In a robot's forearm drive, a motor pinion turns the hollow input of a strain wave reducer through this gear. The pinion has 36 teeth of module 1.25 and 20° pressure angle, and runs 55 mm from the reducer's axis. Measured back from the reducer's input face, it covers 3 to 16 mm. That face has a 36 mm bore and six M4 threads, 6 mm deep, on a 45 mm circle. A 30 mm cable tube passes through the middle and turns far more slowly than the gear. The gear runs at up to 3,500 rpm in grease, reverses constantly and passes 4 N m at peak. Play in the teeth shows at the tool. Yearly need: 1,500.

The centre distance settles the teeth: 2 × 55 / 1.25 − 36 = 52. At peak they carry only 4 / 0.0325 = 123 N, so strength is no issue. Wear is, at a pitch-line speed of 12 m/s with constant reversing. The gear is therefore 16MnCr5, turned, hobbed and case hardened, with its pilot ground and its teeth honed.

The face is 11 mm wide and lies 4 to 15 mm from the reducer, inside the pinion's width, so a small axial error costs no contact. A 54 mm hub bridges the last 4 mm. A pilot of 35.96 mm, 3 mm long, centres the gear in the reducer's bore.

Six 4.5 mm holes let M4 x 20 screws through the 15 mm body, with 5 mm left for the threads. The 32 mm bore clears the cable tube by 1 mm all round.

CAD program (FreeCAD, mm):

```python
"""Roll gear. z = 0 is its face away from the reducer, and z counts toward the reducer, whose input face lies at z = 15."""

import math
import FreeCAD as App
import Part
from FreeCAD import Vector


def ring(pcd, count, start=0, about=(0, 0)):
    """Places on a bolt circle: a number of them evenly spaced, or one at each of a list of angles."""
    angles = [k * 360 / count for k in range(count)] if isinstance(count, int) else count
    return [(about[0] + pcd / 2 * math.cos(math.radians(start + a)), about[1] + pcd / 2 * math.sin(math.radians(start + a))) for a in angles]


CLEAR = {3: 3.4, 4: 4.5, 5: 5.5, 6: 6.6, 8: 9, 10: 11, 12: 13.5}  # ISO 273 medium
PLAY = 0.04  # clearance of pilots, taken off the spigot
R_INPUT_RING = ring(45, 6)
R_INPUT_AT = 39
R_HOLLOW = 36
CASING_FRONT = 295
R_MODULE = 1.25
R_GEAR_Z = 52
R_GEAR_FROM = 241
R_GEAR_W = 11
ROLL_TUBE = (23, 30, 32, 40, 204)
BACKLASH, ROOT_R = 0.06, 1  # of a pair of spur gears, which are honed after hardening; where a hub meets its wheel


def involute(module, teeth, radius, backlash=BACKLASH):
    """Half the angle that a tooth of 20 degrees covers at a radius."""
    base, pressure = module * teeth / 2 * math.cos(math.radians(20)), math.radians(20)
    roll = math.acos(min(base / radius, 1))
    return (math.pi / 2 - backlash / module / 2) / teeth + math.tan(pressure) - pressure - math.tan(roll) + roll


def toothed(module, teeth, start, end):
    """A spur gear with a tooth on +x."""
    pitch = module * teeth / 2
    root, tip = pitch - 1.25 * module, pitch + module
    middle = (root + tip) / 2

    def at(radius, side, k):
        angle = k * math.tau / teeth + side * involute(module, teeth, radius)
        return Vector(radius * math.cos(angle), radius * math.sin(angle), start)

    edges = []
    for k in range(teeth):
        edges += [
            Part.Arc(at(root, -1, k), at(middle, -1, k), at(tip, -1, k)).toShape(),
            Part.LineSegment(at(tip, -1, k), at(tip, 1, k)).toShape(),
            Part.Arc(at(tip, 1, k), at(middle, 1, k), at(root, 1, k)).toShape(),
            Part.LineSegment(at(root, 1, k), at(root, -1, (k + 1) % teeth)).toShape(),
        ]
    return Part.Face(Part.Wire(edges)).extrude(Vector(0, 0, end - start))


R_GEAR_SEAT, R_GEAR_HUB, R_GEAR_BORE = CASING_FRONT - R_INPUT_AT - R_GEAR_FROM, 54, ROLL_TUBE[1] + 2

pilot = (R_HOLLOW - PLAY) / 2
gear = toothed(R_MODULE, R_GEAR_Z, 0, R_GEAR_W)
hub = Part.makeCylinder(R_GEAR_HUB / 2, R_GEAR_SEAT - R_GEAR_W, Vector(0, 0, R_GEAR_W))
gear = gear.fuse(hub).removeSplitter()
hub_root = [
    e for e in gear.Edges
    if isinstance(e.Curve, Part.Circle)
    and abs(e.Curve.Radius - R_GEAR_HUB / 2) < 1e-4
    and abs(e.Curve.Center.z - R_GEAR_W) < 1e-4
]
gear = gear.makeFillet(ROOT_R, hub_root)

spigot = Part.makeCylinder(pilot, 2.5, Vector(0, 0, R_GEAR_SEAT))
lead = Part.makeCone(pilot, pilot - 0.5, 0.5, Vector(0, 0, R_GEAR_SEAT + 2.5))
gear = gear.multiFuse([spigot, lead]).removeSplitter()

bore = Part.makeCylinder(R_GEAR_BORE / 2, R_GEAR_SEAT + 5, Vector(0, 0, -1))
# screw holes
holes = [Part.makeCylinder(CLEAR[4] / 2, R_GEAR_SEAT + 2, Vector(x, y, -1)) for x, y in R_INPUT_RING]
gear = gear.cut([bore] + holes)

result = gear
Part.show(result)
```
